I need the axle that joins a printed beater drum to a motor at each end. It spins at 10,000 rpm. Measure along the axis from the drum's middle.

The drum is 72 long over its hubs. Its bore grips on two reamed lands, 6.95 in diameter and 12 long, one at each end. Both hubs have a 2.8 mm cross hole at ±33.5, on opposite sides, for a screw.

The motors' bosses face each other at ±40.5 and must not be touched. Their hardened 3 mm shafts reach in to ±30, and the last 6 mm have a flat, 2.5 across. Each motor gives 0.018 N m at stall.

A hard hit loads one shaft with 565 N, acting at 41.9, for half a millisecond. The motors have to come off for repair. Keep it light; the whole robot has a strict mass limit. 120 a year.

The drum's lands ask for 7 mm bar, which gives a press of 0.05 mm. Drawn 6061-T6 is light, and its outside needs no turning. It is sawn, then faced and bored at each end with the collet on the drawn surface, so both bores run true to the drum's seat.

At 80 mm long it ends 0.5 mm from each boss, which keeps the bare length of motor shaft short. At the cross thread a hit gives up to 565 × 8.4 / 20 = 237 MPa, close to the alloy's yield of about 275, so it has to be tested.

The bores are reamed to 3.02 mm, 12 mm deep, and hold 10 mm of shaft. A 2.9 mm pilot goes on to 30 mm, for the reamer's chips and to save weight.

An M2.5 thread at each end takes a set screw onto the shaft's flat. A 4 mm screw stands 1.5 mm out into the hub's hole and keys the drum too. The two point opposite ways, so they balance statically.

The part in FreeCAD (millimetres):

```python
"""Drum axle."""

from math import radians, tan

import FreeCAD as App
import Part
from FreeCAD import Vector

LEAD_IN = 0.6
AXLE_D, AXLE_L = 7, 80  # right through the drum; it ends 0.5 from each motor's bush
AXLE_CHAMFER = 0.4
AXLE_BORE, AXLE_BORE_L = 3.02, 12  # reamed for the motor's shaft
AXLE_PILOT, AXLE_PILOT_L = 2.9, 30  # drilled on, for the reamer's chips and for lightness
DRILL_POINT = AXLE_PILOT / 2 / tan(radians(59))
SET_SCREW = 2.5
SET_SCREW_X = 33.5
DOWN = Vector(0, 0, -1)
DRUM_ENDS = [0, 180]  # the two set screws point opposite ways, and balance each other

axle = Part.makeCylinder(AXLE_D / 2, AXLE_L, Vector(0, 0, -AXLE_L / 2))
axle = axle.makeChamfer(AXLE_CHAMFER, [e for e in axle.Edges if isinstance(e.Curve, Part.Circle)])

end = Vector(0, 0, AXLE_L / 2)
holes = [
    Part.makeCylinder(AXLE_BORE / 2, AXLE_BORE_L, end, DOWN),
    Part.makeCone(AXLE_BORE / 2 + LEAD_IN / 2, AXLE_BORE / 2, LEAD_IN / 2, end, DOWN),
    Part.makeCylinder(AXLE_PILOT / 2, AXLE_PILOT_L, end, DOWN),
    Part.makeCone(AXLE_PILOT / 2, 0, DRILL_POINT, Vector(0, 0, AXLE_L / 2 - AXLE_PILOT_L), DOWN),
    Part.makeCylinder(SET_SCREW / 2, AXLE_D, Vector(0, 0, SET_SCREW_X), Vector(0, 1, 0)),
]
for angle in DRUM_ENDS:
    for hole in holes:
        axle = axle.cut(hole.rotated(Vector(0, 0, 0), Vector(1, 0, 0), angle))

result = axle.removeSplitter()
Part.show(result)
```
